Two uprights of a boat's sunshade frame need a cross-tie that makes them act as a ladder. Both are aluminium tubes of 42 mm diameter, slightly bowed, in one vertical plane. Along the tie's line, which rises 4° toward the stern, their axes are 415 mm apart, and each upright crosses that line at about 73° instead of square. A pull on the frame bends the tie with up to 140 Nm at each end. It is exposed to salt spray inside and out. Yearly quantity: 1000.

A straight tube does this job with no tooling beyond a cutter and a jig. I use 42 x 3 mm 6061-T6, the size of the uprights: 140 Nm gives 42 MPa at the welds, well under the 105 MPa at which welded 6061 yields.

Each end is coped with a 42 mm cutter set at the upright's own angle. The cut goes 0.1 mm deeper than a straight upright would need, so that the saddle also seats on a bowed one.

A full cope between equal tubes would run out to feather edges, which burn away under the torch. The tube is therefore sawn 403 mm long, ending 6 mm short of each upright's axis, and the tips stay blunt.

Welding closes both ends, so a 6 mm hole on the underside, 40 mm from each upright's axis, drains the tube and lets the anodising bath through.

CAD program (CadQuery, mm):

```python
"""Lower rung."""

from math import atan2, degrees, inf, radians
import cadquery as cq

TUBE_D = 42
TUBE_WALL = 3
TUBE_R = TUBE_D / 2
COPE_EASE = 0.1  # a cope is cut deeper by this, so that it also fits a bowed tube
COPE_TIP = 6  # the blunt tips of a cope end this far from the other tube's axis
VENT_D = 6  # every tube is open at both ends, so that the anodising baths are flushed out and spray drains
COPE_VENT = 40
FOOT_SPAN = 665
LOWER_FRONT = [(435, 0, 3, 7000), (27, 0, 0, 0)]
UPPER_FRONT = [(25, 0, 12, 4100), (92, 0, 0, 0)]
LOWER_REAR = [(195, 0, -16.5, 1950), (65, 0, 3.5, 200), (20, 0, 0, 0)]
UPPER_REAR = [(20, 0, 7.5, 900), (65, 0, 24.5, 1740), (78, 0, 0, 0)]
LOWER_RUNG_AT = (714, 745)  # along the front and the rear tube
FOOT_T = 12.7
LONG_LAP = 140
SHORT_LAP = 60
SHOULDER, COLLAR = 10, 22
COLLARS_BELOW, COLLARS_ABOVE = 2, 1  # on the tongues of the rear joint


def along(table, distance=inf):
    """The place at that distance along a bent tube (its end if left out): z is the heading, and bends go toward x."""
    place = cq.Location((0, 0, 0))
    for feed, turn, angle, radius in table:
        place = place * cq.Location((0, 0, min(feed, distance)))
        distance -= feed
        if distance <= 0:
            break
        if angle:
            arc = radians(abs(angle)) * radius
            offset = radius if angle > 0 else -radius
            place = (
                place
                * cq.Location((0, 0, 0), (0, 0, 1), turn)
                * cq.Location((offset, 0, 0), (0, 1, 0), angle * min(distance / arc, 1))
                * cq.Location((-offset, 0, 0))
            )
            distance = max(distance - arc, 0)
    return place


def span(front, rear):
    """The middle between two places in a side frame, with x toward the second."""
    start = cq.Vector(*front.toTuple()[0])
    way = cq.Vector(*rear.toTuple()[0]) - start
    return cq.Location(start + way * 0.5, cq.Vector(0, 1, 0), -degrees(atan2(way.z, way.x)))


FRONT_LEG, REAR_LEG = cq.Location((0, 0, FOOT_T)), cq.Location((FOOT_SPAN, 0, FOOT_T))
HINGE = FRONT_LEG * along(LOWER_FRONT) * cq.Location((0, 0, SHOULDER + LONG_LAP / 2))
LOCK = REAR_LEG * along(LOWER_REAR) * cq.Location((0, 0, COLLARS_BELOW * COLLAR + SHOULDER + SHORT_LAP / 2))
FRONT_TUBE = HINGE * cq.Location((0, 0, LONG_LAP / 2 + SHOULDER))
REAR_TUBE = LOCK * cq.Location((0, 0, SHORT_LAP / 2 + SHOULDER + COLLARS_ABOVE * COLLAR))
LOWER_RUNG = (
    FRONT_TUBE * along(UPPER_FRONT, LOWER_RUNG_AT[0]),
    REAR_TUBE * along(UPPER_REAR, LOWER_RUNG_AT[1]),
)
LOWER_RUNG_COPES = [
    span(*LOWER_RUNG).inverse * end * cq.Location((way * COPE_EASE, 0, 0))
    for end, way in zip(LOWER_RUNG, (1, -1))
]

copes = LOWER_RUNG_COPES
reach = copes[1].toTuple()[0][0]

tube = (
    cq.Workplane("YZ")
    .circle(TUBE_R)
    .circle(TUBE_R - TUBE_WALL)
    .extrude(reach - COPE_TIP, both=True)
)
for cope in copes:
    tube = tube.cut(cq.Workplane(cq.Plane(cope)).cylinder(2 * TUBE_D, TUBE_R))

vents = (
    cq.Workplane("XY")
    .pushPoints([(-(reach - COPE_VENT), 0), (reach - COPE_VENT, 0)])
    .circle(VENT_D / 2)
    .extrude(-TUBE_D)
)

result = tube.cut(vents)
```
